This part holds a robot joint's motor and locates its shaft. Datum: the face on the reducer, z = 0, motor side positive.

- **Reducer:** 66 mm bore, 1.7 mm deep, centres us. Sixteen M2.5 screws on a 74 mm circle reach z = 6.3 and pull 1.5 kN each. Below that bore its wall flexes between 42 and 41 mm across.
- **Shaft bearing:** 37 × 7 mm, lower face at z = -8, no end float: a shim of about 0.3 mm, chosen in steps of 0.05 mm, fills the gap under its 1.5 mm snap ring. A 28 × 35 × 4 mm seal below it keeps grease out.
- **Stator:** steel, 60 × 10 mm, from z = 7.5, 1.4 N m peak, up to 120 °C. Its windings, 56.4 mm across, pass each end by 4.5 mm and need 1 mm of air.
- **Brake sleeve:** seats at z = 21.5 on an 80 mm rim with a 75 mm bore, 1.5 mm deep. Four M2.5 screws on a 67 mm circle, first at 48°, reach z = 16. A 2.5 mm pin sits at radius 33, 39°.

Motor leads leave upwards around 90°. Outside limit 80 mm. 1,500 a year.

Bearing, stator and both neighbours must share one axis, so their seats are turned in one chucking, from 7075-T6 bar that also gives strong threads.

A 40.6 mm nose carries bearing and seal into the reducer's opening with at least 0.2 mm of air where the wall flexes inwards. The snap ring's groove lies from z = -0.8 to 0.8, just above the nose's thin wall, where the metal widens into the flange.

The stator seat is 60.05 mm, for a bond that is cured hot. Below it a 58.4 mm relief and a floor at z = 2 leave the windings 1 mm.

The flange is 11.2 mm thick. The sixteen tapped holes are drilled 8.55 mm deep, so 2.65 mm of metal remains before the 74 mm waist cuts in at their own radius. At the top a 1.2 mm spigot centres the sleeve, and a curved slot, 8 mm wide and 5.5 mm deep, lets the leads out.

The part in CadQuery (millimetres):

```python
"""Motor housing."""

import math
import cadquery as cq

BODY_D = 80
WAIST_D = 74
FLANGE_T = 11.2
LIP_T = 3
HOUSING_L = 21.5
SEAM = 0.2  # edge break at each seam
LEAD = 0.3  # lead-in of seats and spigots
FIT = 0.04  # play of the spigot that centres the sleeve
PILOT = 0.02
PRESS = 0.02
SPIGOT_L = 1.2
PITCH = {2: 0.4, 2.5: 0.45, 3: 0.5}
DOWEL_D = 2.5
DOWEL_L = 6
DOWEL_CORE = 2.3
REAR_BEARING = (25, 37, 7)  # 6805
BEARING_PRESS = 0.01  # the mean of a k5 shaft or an M6 bore
REAR_SEAT_D = REAR_BEARING[1] - BEARING_PRESS
SHAFT_SEAL = (28, 35, 4)
SNAP_T, SNAP_GROOVE, BORE_GROOVE_D = 1.5, 1.6, 38.2  # SB 37 snap ring
SHIM_T = 0.3
BRIM_BORE, BRIM_SPIGOT_L = 66, 1
RING_PCD, RING_SCREWS = 74, 16
STATOR_D = 60
STACK_L = 10
WINDING_D = 56.4
STATOR_SEAT, PARTITION_TOP = 7.5, 2  # the motor's maker asks for 1 round the end windings, and 2 to any steel
STATOR_BOND, STATOR_ENTRY_D = 0.05, 60.4  # the bonded H7 seat that the motor's maker asks for
NOSE_D, NOSE_L, NOSE_LIP_D, NOSE_LIP_T = 40.6, 13.5, 30, 1
BEARING_SEAT = -8
WAIST_R, LIP_SLOPE = 1.5, 1
HOUSING_SPIGOT_D = 75
HOUSING_TOP = HOUSING_L + SPIGOT_L
RING_THREAD_L, SLEEVE_THREAD_L = 7.2, 7.6
WIRE_SLOT_R, WIRE_SLOT_W, WIRE_SLOT_T = 31.7, 8, 5.5
COVER_ANGLE = 38
BAYS, BAY_ANGLE = 4, 90  # the brake sleeve has four bays between its screws; the motor's leads rise in the one at 90
BAY_SPAN = 44
SLEEVE_PCD, SLEEVE_ANGLE = 67, COVER_ANGLE + 10
SLEEVE_DOWEL_R, SLEEVE_DOWEL_ANGLE = 33, SLEEVE_ANGLE - 9


def polar(r, angle):
    return r * math.cos(math.radians(angle)), r * math.sin(math.radians(angle))


def circle_of(pcd, angles):
    return [polar(pcd / 2, a) for a in angles]


def spread(count, start=0):
    return [start + k * 360 / count for k in range(count)]


def corners(section):
    """A section's (diameter, z[, chamfer]) corners as (radius, z) points, with the chamfers cut."""
    plain = [cq.Vector(p[0] / 2, p[1]) for p in section]
    points = []
    for k, (corner, here) in enumerate(zip(section, plain)):
        sides = (plain[k - 1], plain[(k + 1) % len(plain)])
        points += [here + (side - here).normalized() * corner[2] for side in sides] if len(corner) > 2 else [here]
    return [(p.x, p.y) for p in points]


def kidney(face, r, width, start, span):
    """A curved slot about the axis."""
    end, half = start + span, width / 2

    def cap(angle, out):
        (x, y), (dx, dy) = polar(r, angle), polar(half, out)
        return x + dx, y + dy

    return (
        face.moveTo(*polar(r + half, start))
        .threePointArc(polar(r + half, start + span / 2), polar(r + half, end))
        .threePointArc(cap(end, end + 90), polar(r - half, end))
        .threePointArc(polar(r - half, start + span / 2), polar(r - half, start))
        .threePointArc(cap(start, start - 90), polar(r + half, start))
        .close()
    )


def top(z):
    return cq.Workplane("XY", origin=(0, 0, z))


def under(z):
    """A face that looks down; its y runs along -Y."""
    return cq.Workplane(cq.Plane((0, 0, z), (1, 0, 0), (0, 0, -1)))


def drill(face, points, d, depth):
    return face.pushPoints(points).circle(d / 2).extrude(-depth)


def core_depth(m, thread_l):
    return thread_l + 3 * PITCH[m]


def tap(face, points, m, thread_l):
    core = drill(face, points, m - PITCH[m], core_depth(m, thread_l))
    return core.union(drill(face, points, m, thread_l))


def ream(face, points, d, depth):
    return drill(face, points, DOWEL_CORE, depth + 0.6).union(drill(face, points, d, depth))


RING_HOLES = circle_of(RING_PCD, spread(RING_SCREWS))
SLEEVE_HOLES = circle_of(SLEEVE_PCD, spread(BAYS, SLEEVE_ANGLE))
SLEEVE_DOWEL = polar(SLEEVE_DOWEL_R, SLEEVE_DOWEL_ANGLE)
DOWEL_SEAT = (DOWEL_D - PRESS, DOWEL_L / 2)
WIRE_SLOT = (WIRE_SLOT_R, WIRE_SLOT_W, BAY_ANGLE - BAY_SPAN / 2, BAY_SPAN)
# The turned groove between flange and lip, with a sloped upper flank and a broken lower edge.
WAIST_SECTION = [
    (BODY_D, FLANGE_T, LEAD), (WAIST_D, FLANGE_T),
    (WAIST_D, HOUSING_L - LIP_T - LIP_SLOPE), (BODY_D, HOUSING_L - LIP_T)]
HOUSING_SECTION = [
    (NOSE_LIP_D, -NOSE_L, LEAD), (NOSE_D, -NOSE_L, 0.5), (NOSE_D, -BRIM_SPIGOT_L),
    (BRIM_BORE - PILOT, -BRIM_SPIGOT_L, LEAD), (BRIM_BORE - PILOT, 0), (BODY_D, 0, SEAM),
    *WAIST_SECTION,
    (BODY_D, HOUSING_L, SEAM), (HOUSING_SPIGOT_D - FIT, HOUSING_L), (HOUSING_SPIGOT_D - FIT, HOUSING_TOP, LEAD),
    (STATOR_ENTRY_D, HOUSING_TOP, 0.5), (STATOR_ENTRY_D, STATOR_SEAT + STACK_L + 1.5), (STATOR_D + STATOR_BOND, STATOR_SEAT + STACK_L + 0.5),
    (STATOR_D + STATOR_BOND, STATOR_SEAT), (WINDING_D + 2, STATOR_SEAT), (WINDING_D + 2, PARTITION_TOP),
    (REAR_SEAT_D, PARTITION_TOP, LEAD), (REAR_SEAT_D, BEARING_SEAT),
    (SHAFT_SEAL[1], BEARING_SEAT, LEAD), (SHAFT_SEAL[1], NOSE_LIP_T - NOSE_L), (NOSE_LIP_D, NOSE_LIP_T - NOSE_L)]
HOUSING_GROOVE = BEARING_SEAT + REAR_BEARING[2] + SHIM_T + SNAP_T - SNAP_GROOVE

snap_groove = top(HOUSING_GROOVE).circle(BORE_GROOVE_D / 2).extrude(SNAP_GROOVE)
wire_slot = kidney(top(HOUSING_TOP), *WIRE_SLOT).extrude(-WIRE_SLOT_T)

housing = (
    cq.Workplane("XZ")
    .polyline(corners(HOUSING_SECTION))
    .close()
    .revolve(360, (0, 0, 0), (0, 1, 0))
    .edges("%CIRCLE")
    .filter(lambda e: abs(e.radius() - WAIST_D / 2) < 1e-4)
    .fillet(WAIST_R)  # round inner corners of the waist
    .cut(snap_groove)
    .cut(wire_slot)  # the motor's leads leave here
    .cut(tap(under(0), RING_HOLES, 2.5, RING_THREAD_L))
    .cut(tap(top(HOUSING_TOP), SLEEVE_HOLES, 2.5, SLEEVE_THREAD_L))
    .cut(ream(top(HOUSING_TOP), [SLEEVE_DOWEL], *DOWEL_SEAT))
)

result = housing
```
